We need a closed housing for a gear motor, in two halves that part in the plane of the shaft. A robot has two motors, and we'd like a single part for all four halves: 12,000 a year.

Datum: the shaft's axis, at the gearbox's front. Going back, the gearbox is round, 20 mm across and 12 long; the can is 25 long, with flats 15 mm apart; its tabs stand 3.5 mm further, 6.5 mm above and below the axis, each with a 1.4 mm wire. The shaft and a 6 mm boss stick out in front, and a pulley turns from 2.3 mm ahead. Stall torque is about 30 N mm.

Two 3/16-24 screws cross the housing 31 mm behind the datum, 20 mm above and below the axis, between faces 24 mm apart. It stands on a rail 25 mm below the axis. There is room for 47 mm behind the datum.

If one half turned over about the shaft is to meet its twin, everything at the seam must match itself. So I put a peg above the axis and its socket as far below. One ABS mould then serves all four halves.

The outside is 46 × 50 mm and 12 mm deep, with 1.7 mm walls. The front wall ends 1.85 mm ahead of the gearbox, clear of the pulley. Its 18 mm window lets shaft and boss through and leaves a rim for the 20 mm gearbox to seat on.

One rib cradles the gearbox. A second fits the can's flats with 0.2 mm of play and takes the torque. A low rib behind the end cap stops the motor sliding back. Bosses of 8.6 mm carry the screws' clamp from face to face.

The wire holes are 1.2 mm, so the closed halves grip the insulation. The edges of the window and wire holes lean 5° at the seam, where the mould's halves shut.

The part in FreeCAD (millimetres):

```python
"""Housing half. Two of these, one turned over about the shaft, close round a motor."""

import math
import FreeCAD as App
import Part
from FreeCAD import Vector

PITCH = 20  # from the shaft's axis to each screw
HOLE = 5  # clearance for the 3/16-24 screws
DRAFT, RIB_DRAFT = 1, 0.5
LEAD_IN = 0.3
PLAY = 0.2  # between a moulding and what it locates
CASE_L, CASE_H, CASE_W = 46, 50, 24  # motor housing: along the shaft, high, and over both halves
CASE_EDGE = 2.5
CASE_WALL = 1.7
CASE_ROOT = CASE_EDGE - CASE_WALL  # all its inside corners
SHUT_OFF = 5  # lean of the window's and the wire ways' edges at the seam, where the mould's halves shut
WINDOW_D = 18
CASE_SCREW_IN = 13  # its two screw holes from the inner end
CASE_BOSS_D = 8.6
RIB, CRADLES = 1.2, (7, 24)  # ribs that hold the gearbox and the can's flats, from the outer end
BACKSTOP_L, BACKSTOP_H = 30, 5.5  # rib behind the motor's end cap
PEG_D, PEG_L, PEG_AT, PEG_POST_D, SOCKET_POST_D = 2, 3, 18, 2.6, 4.4  # a peg and a socket join the halves
WIRE_HOLE = 1.2  # in the seam: the halves grip each wire's insulation
MOTOR_D = 20
MOTOR_FLATS = 15
GEARBOX_L = 12
CAN_L = 25
MOTOR_L = GEARBOX_L + CAN_L
TAB_AT = 6.5
MOTOR_IN = CASE_WALL + 0.15  # the gearbox's front seats on the drafted end wall
SIDES = (-1, 1)
X, Z = Vector(1, 0, 0), Vector(0, 0, 1)


def slope(height, angle=DRAFT):
    return height * math.tan(math.radians(angle))


def core_pin(d, depth):
    """A moulded hole from z = 0 up to depth, with draft; d is its narrow end."""
    return Part.makeCone(d / 2 + slope(depth, RIB_DRAFT), d / 2, depth)


def drafted_block(length, width, height):
    """A block on z = 0, centred on the housing, that narrows upwards."""
    s = slope(height)
    x0, x1 = -(CASE_L + length) / 2, -(CASE_L - length) / 2
    block = Part.makeWedge(x0, 0, -width / 2, -width / 2 + s, x0 + s,
                           x1, height, width / 2, width / 2 - s, x1 - s)
    return block.rotated(Vector(), X, 90)


def drafted_rib(x, y0, y1, z, width, height):
    """A square-ended rib along y that widens upwards."""
    low, high = width / 2, width / 2 + slope(height, RIB_DRAFT)
    profile = Part.makePolygon([
        Vector(x - low, y0, z),
        Vector(x + low, y0, z),
        Vector(x + high, y0, z + height),
        Vector(x - high, y0, z + height),
        Vector(x - low, y0, z),
    ])
    return Part.Face(profile).extrude(Vector(0, y1 - y0, 0))


def drafted_slot(x, y0, y1, z, width, height):
    """A round-ended rib that widens upwards; y0 and y1 are the centres of its ends."""
    end = Part.makeCone(width / 2, width / 2 + slope(height, RIB_DRAFT), height, Vector(), Z, 180)
    ends = [
        end.translated(Vector(x, y1, z)),
        end.rotated(Vector(), Z, 180).translated(Vector(x, y0, z)),
    ]
    return drafted_rib(x, y0, y1, z, width, height).multiFuse(ends).removeSplitter()


def case_blank():
    """Outside of a housing half. x runs along the shaft to the outer face at 0; z leaves the seam."""
    blank = drafted_block(CASE_L, CASE_H, CASE_W / 2)
    return blank.makeFillet(CASE_EDGE, [e for e in blank.Edges if e.CenterOfMass.z > 0.1])


CASE_DEEP = CASE_W / 2 - CASE_WALL
CASE_SCREWS = [(CASE_SCREW_IN - CASE_L, side * PITCH) for side in SIDES]


def case_room():
    """The room in a housing half, between its ribs, bosses and posts."""
    room = drafted_block(CASE_L - 2 * CASE_WALL, CASE_H - 2 * CASE_WALL, CASE_DEEP)
    # two ribs from wall to wall, and the posts of the peg and the socket
    for x in CRADLES:
        room = room.cut(drafted_rib(-x, -CASE_H / 2, CASE_H / 2, 0, RIB, CASE_W / 2))
    for side, d in ((1, PEG_POST_D), (-1, SOCKET_POST_D)):
        post = Part.makeCone(d / 2, d / 2 + slope(CASE_DEEP, RIB_DRAFT), CASE_DEEP)
        post = post.rotated(Vector(), Z, 90)
        room = room.cut(post.translated(Vector(-CRADLES[0], side * PEG_AT, 0)))
    # screw bosses, joined to the wall
    for x, y in CASE_SCREWS:
        y0, y1 = sorted((y, y + math.copysign(CASE_BOSS_D, y)))
        room = room.cut(drafted_slot(x, y0, y1, 0, CASE_BOSS_D, CASE_W / 2))
    # the motor's backstop
    reach = (BACKSTOP_L - RIB) / 2
    room = room.cut(drafted_slot(-MOTOR_IN - MOTOR_L - RIB / 2 - PLAY, -reach, reach,
                                 CASE_DEEP - BACKSTOP_H, RIB, CASE_DEEP))
    room = room.removeSplitter()
    # all upright corners, but not the lines where the bosses' flanks run into their round ends
    upright = [e for e in room.Edges
               if e.BoundBox.ZLength > CASE_DEEP - PLAY
               and abs(abs(e.CenterOfMass.y) - PITCH) > 0.01]
    floor = [e for e in room.Edges if e.CenterOfMass.z > CASE_DEEP - 0.001]
    return room.makeFillet(CASE_ROOT, upright + floor)


def seam_notch(d):
    """Half a round hole across the shaft, from the seam at z = 0 up."""
    angle = math.radians(SHUT_OFF)
    y, z = d / 2 * math.cos(angle), d / 2 * math.sin(angle)
    foot = y + slope(z, SHUT_OFF)
    knees = Vector(0, -y, z), Vector(0, y, z)
    sides = Part.makePolygon([knees[0], Vector(0, -foot, 0), Vector(0, foot, 0), knees[1]])
    arc = Part.Arc(knees[1], Vector(0, 0, d / 2), knees[0]).toShape()
    return Part.Face(Part.Wire(sides.Edges + [arc]))


def case_ways(beyond=0):
    """The window for the shaft and a way for each wire, from inside the end walls to that far beyond them."""
    length = 2 * CASE_WALL + beyond
    window = seam_notch(WINDOW_D).translated(Vector(-2 * CASE_WALL, 0, 0))
    ways = [window.extrude(Vector(length, 0, 0))]
    for y in (-TAB_AT, TAB_AT):
        notch = seam_notch(WIRE_HOLE).translated(Vector(2 * CASE_WALL - CASE_L, y, 0))
        ways.append(notch.extrude(Vector(-length, 0, 0)))
    return Part.makeCompound(ways)


half = case_blank().cut(case_room())
# cradles for the round gearbox and for the can, whose flats take the torque
reach = RIB + CASE_ROOT
for x, across in zip(CRADLES, (CASE_W, MOTOR_FLATS + PLAY)):
    motor = Part.makeCylinder((MOTOR_D + PLAY) / 2, 2 * reach, Vector(reach - x, 0, 0), Vector(-1, 0, 0))
    flats = Part.makeBox(4 * reach, CASE_H, across, Vector(-x - 2 * reach, -CASE_H / 2, -across / 2))
    half = half.cut(motor.common(flats))
for x, y in CASE_SCREWS:
    half = half.cut(core_pin(HOLE, CASE_W / 2).translated(Vector(x, y, 0)))
# peg and socket
peg = Part.makeCone(PEG_D / 2 - slope(PEG_L), PEG_D / 2, PEG_L, Vector(-CRADLES[0], PEG_AT, -PEG_L))
peg = peg.makeChamfer(LEAD_IN, [e for e in peg.Edges if e.BoundBox.ZMax < -PEG_L / 2])
half = half.fuse(peg).removeSplitter()
half = half.cut(core_pin(PEG_D, CASE_DEEP).translated(Vector(-CRADLES[0], -PEG_AT, 0)))
half = half.cut(case_ways())

result = half.removeSplitter()
Part.show(result)
```
